Cables leave a robot's hollow arms and turret through round ports. Each port needs a cover that holds a rubber grommet, so that the cables are gripped and splashes mostly stay out.

Every port is a bore of 60 in a flat machined land; the smallest land is 96 across. Four M5 threads lie on a circle of 78 about the bore, the first at 45°. Button heads are 9.5 across. The grommet is bought and fits a hole of 50 in a wall of 3 mm.

The only load is a tug on the cables. Covers come off whenever a harness is changed. Each robot has six ports, so we need 900 a year, all alike.

This is a flat ring, so I cut it by laser from 3 mm mild steel sheet, the thickness that the grommet's groove wants. The central hole is 50. That leaves 5 mm of plate over the edge of the 60 bore all round to back the rubber.

The outside is 96, the size of the smallest land, so nothing stands over on any port. Beyond the screw heads, which reach 87.5, about 4 mm of plate remain.

The four holes are 5.5 across for M5. With equal spacing the cover fits in any of four positions and either way up, so there is nothing to get wrong when a harness is changed. Paint protects it. At 900 a year one laser program makes them, with no press tool.

The model, in FreeCAD:

```python
"""Port cover."""

import math
import FreeCAD as App
import Part
from FreeCAD import Vector


def polar(r, angle):
    return (r * math.cos(math.radians(angle)), r * math.sin(math.radians(angle)))


def ring(d, count, start=0):
    return [polar(d / 2, start + 360 * k / count) for k in range(count)]


CLEAR = {3: 3.4, 4: 4.5, 5: 5.5, 6: 6.6, 8: 9, 10: 11, 12: 13.5, 16: 17.5, 20: 22}
PORT_D = 96
PORT_SCREWS = ring(78, 4, 45)
COVER_T = 3
GROMMET_D = 50

cover = Part.makeCylinder(PORT_D / 2, COVER_T)
cover = cover.cut(Part.makeCylinder(GROMMET_D / 2, COVER_T))
for x, y in PORT_SCREWS:
    cover = cover.cut(Part.makeCylinder(CLEAR[5] / 2, COVER_T, Vector(x, y, 0)))

result = cover
Part.show(result)
```
